In a parcel release, a servo's crank swings a hook by a pin in a slot. We want a roller on that pin.

Measured from the crank disc's face, the pin is a hardened shoulder, 3.95 mm across and 8 mm long, closed by a 7 mm head. The hook is a 6 mm anodised aluminium plate that begins 3 mm from the disc. Its slot is 8 mm wide, and the head may enter it.

The crank's radius is 7 mm, and it turns 165° and back for each parcel. At both ends the roller runs against the slot's end, and this is the mechanism's stop. There a stalled servo of 3.2 N m presses it with 457 N. Some dust gets in, and nobody will oil it. Eighty a year.

A bare steel pin would rub along the aluminium slot and wear through its anodising. A roller moves the sliding to its own bore, where the pin is hard and smooth.

Phosphor bronze suits that: it runs on steel with little or no oil and takes the knocks at the stops. At stall the bore carries 457 / (4 × 7.7) = 15 MPa, which is modest for bronze.

The outside is 7.9 mm, so it rolls on one flank of the 8 mm slot without touching the other. The 4 mm bore leaves 0.05 mm on the pin.

It is 7.7 mm long, with 0.3 mm of float between disc and head so that it can't bind. It then covers nearly 5 mm of the hook's thickness.

I turn it from bar, tread and bore in one chucking so that they share an axis. Small chamfers ease both ends.

The model, in build123d:

```python
"""Crank roller."""

from build123d import *

BREAK = 0.5  # lead-in chamfers
LINK_D = 4
LINK_L = 8
ROLLER_D = 8
ROLLER_PLAY = 0.1
ROLLER_FLOAT = 0.3
ROLLER_OUT, ROLLER_IN = [(ROLLER_D - ROLLER_PLAY, LINK_L - ROLLER_FLOAT)], [(LINK_D, LINK_L - ROLLER_FLOAT)]


def stepped(steps, inside=False):
    """Points (radius, z) along turned steps, with a lead-in at both ends."""
    points, z, lead = [], 0, 0.3 if inside else -BREAK
    for d, length in steps:
        points += [(d / 2, z), (d / 2, z + length)]
        z += length
    (first, _), (last, _) = points[0], points[-1]
    return [(first + lead, 0), (first, abs(lead)), *points[1:-1], (last, z - abs(lead)), (last + lead, z)]


def length_of(steps):
    return sum(length for _, length in steps)


def half_section(outside, inside=None):
    bore = stepped(inside, True) if inside else [(0, 0), (0, length_of(outside))]
    with BuildSketch(Plane.XZ) as section:
        Polygon(*stepped(outside), *bore[::-1], align=None)
    return section.sketch


with BuildPart() as roller:
    revolve(half_section(ROLLER_OUT, ROLLER_IN), Axis.Z)

result = roller.part
```
